- Props the foot of a dozer blade's face against the hollow beam behind it. Six stand side by side along the blade.
- Measured in mm from the foot of the face, back and up: the beam's floor is 97 up, and its back face is 70 back. The bend between them has an outside radius of 12.3.
- The face is 4.76 thick and leans back 5.5°. A strip 8 thick is welded behind it, from 10 to 50 up.
- The beam is also of 4.76 plate, so its floor dents easily.
- A kerb can hit the edge, 20 below the foot, with 18 kN. The gussets near the blow share it.
- The ground side must stay clear of paving.
- 1,200 a year, in wet and salt.

A push at the ground tries to fold the foot back under the beam. The gusset answers with a thrust at its rear, just where the beam has only a thin floor. So I don't stop at the floor. The heel wraps round the bend and laps 20 mm up the beam's back, where it is welded to the web, and part of the thrust enters that plate edge-on.

The inner corner has a radius of 11.3 mm, a little under the bend's 12.3, so the gusset sits close round it. At the front a step fits over the strip, so the gusset holds both strip and face. The free edge slopes from just behind the strip up to the heel, which keeps steel away from the ground.

It is laser cut from 6.35 mm S355 plate. At 1,200 a year, one flat shape for all six places keeps cutting and jigging simple.

The model, in CadQuery:

```python
"""Gusset. Hangs from the box and props the backing strip; its heel wraps the box's bend, and bears on the web.

Drawn flat, with x back and y up. The places below count from a point 40 ahead of the foot of the face and 20 under it.
The finished part's origin is its top front corner, 14.1 back and 97 up from the foot, at half its thickness.
"""

from math import cos, radians, sin, tan
import cadquery as cq

SKIN = 4.76
RIB = 6.35
FOOT = (40, 20)
LEAN = 5.5
SKIN_R = 7.5
END_BACK = 115
END_HEEL_Z = 115
BOX_X, BOX_Z = 110, (117, 321)  # boxed back
GUSSET_LAP = 20
STRIP_W, STRIP_T, STRIP_AT = 40, 8, 10  # backing strip behind the foot of the face


def walk(start, *legs):
    """Corners of a line of (length, degrees from upright) legs."""
    points = [start]
    for length, angle in legs:
        points.append((points[-1][0] + length * sin(radians(angle)), points[-1][1] + length * cos(radians(angle))))
    return points


def board_back(z):
    """x of the moldboard's back at a height."""
    return FOOT[0] + (z - FOOT[1]) * tan(radians(LEAN)) + SKIN / cos(radians(LEAN))


def behind(height, depth):
    """The point so far up the face, and so far behind the moldboard."""
    return walk(FOOT, (height, LEAN), (SKIN + depth, LEAN + 90))[-1]


top, corner, step = (board_back(BOX_Z[0]), BOX_Z[0]), (BOX_X, BOX_Z[0]), STRIP_AT + STRIP_W

result = (
    cq.Workplane("XY", origin=(-top[0], -top[1], -RIB / 2))
    .polyline([
        top, behind(step, 0), behind(step, STRIP_T), behind(STRIP_AT, STRIP_T), behind(STRIP_AT, 2 * STRIP_T),
        (END_BACK, END_HEEL_Z), (END_BACK, BOX_Z[0] + GUSSET_LAP), (BOX_X, BOX_Z[0] + GUSSET_LAP), corner,
    ])
    .close()
    .extrude(RIB)
    .edges("|Z")
    .edges(cq.selectors.NearestToPointSelector((corner[0] - top[0], corner[1] - top[1], 0)))
    .fillet(SKIN_R + SKIN - 1)
)
```
